- Connects a gas line to the back of a vacuum oven's chamber; one serves the pump, one the purge gas.
- Datum: the outer face of the chamber's back, a 5 mm stainless plate with a 12 mm hole for this part.
- Line side: a fitting with a taper thread R 1/4 screws in by 9 mm and is sealed with paste. Its seat must lie 20 mm behind the plate, or the bent tube won't meet it.
- The line's narrowest bore is 4 mm.
- The insulation round it has a 32 mm opening.
- It takes the torque of a spanner when the fitting is tightened.
- Vacuum inside, 180 °C and more. The whole oven may lose only 20 mbar in 24 hours, and the gap in the plate's hole must not open to the vacuum.
- Two to an oven, so 1,600 a year.

The 5 mm plate is too thin for a pipe thread into which a fitting goes 9 mm deep. So the thread sits in a stub, turned from bar and welded in. I take stainless steel 304, as free-cutting 303 tends to crack when welded.

An 11.8 mm spigot passes through the plate's 12 mm hole and is 5 mm long. It ends flush with the chamber's inside and can be welded there, so the gap round it is shut off from the vacuum. The 20 mm shoulder sets that depth by itself.

The body is 20 mm long, which puts the fitting's seat in its place. The Rp 1/4 thread is tapped 13.7 mm deep, more than the fitting needs, in a hole drilled to 16 mm. Outside the thread (20 - 13.2) / 2 = 3.4 mm of wall remains.

A 6 mm bore leads on into the chamber, wider than the line's 4 mm, so it doesn't slow the pump.

CAD program (CadQuery, mm):

```python
"""Port stub. Its spigot ends flush with the chamber's inside, where it is welded."""

import math
import cadquery as cq

POINT_ANGLE, MOUTH = 140, 0.3  # a drill's point, and the chamfer at the mouth of a thread
BACK_T = 5
PORT_D = 20
PORT_L = 20
PORT_SPIGOT = 12
PORT_BORE = 6
PIPE = 13.157
PIPE_CORE = 11.8
PIPE_TAPPED = 13.7
PIPE_DRILLED = 16


def drill_point(d):
    return d / 2 / math.tan(math.radians(POINT_ANGLE / 2))


def tapped_hole(d, core, tapped, drilled):
    """A blind thread with a chamfered mouth; its z looks out of the face."""
    return (
        cq.Workplane("XZ")
        .polyline([
            (0, 0),
            (d / 2 + MOUTH, 0),
            (d / 2, -MOUTH),
            (d / 2, -tapped),
            (core / 2, -tapped),
            (core / 2, -drilled),
            (0, -drilled - drill_point(core)),
        ])
        .close()
        .revolve(360, (0, 0), (0, 1))
    )


pipe_port = tapped_hole(PIPE, PIPE_CORE, PIPE_TAPPED, PIPE_DRILLED)

result = (
    cq.Workplane("XY")
    .circle(PORT_D / 2)
    .extrude(PORT_L)
    .faces("<Z")
    .workplane()
    .circle((PORT_SPIGOT - 0.2) / 2)
    .extrude(BACK_T)
    .faces("<Z or >Z")
    .edges()
    .chamfer(0.5)
    .faces(">Z")
    .workplane()
    .hole(PORT_BORE)
    .cut(pipe_port.translate((0, 0, PORT_L)))
)
```
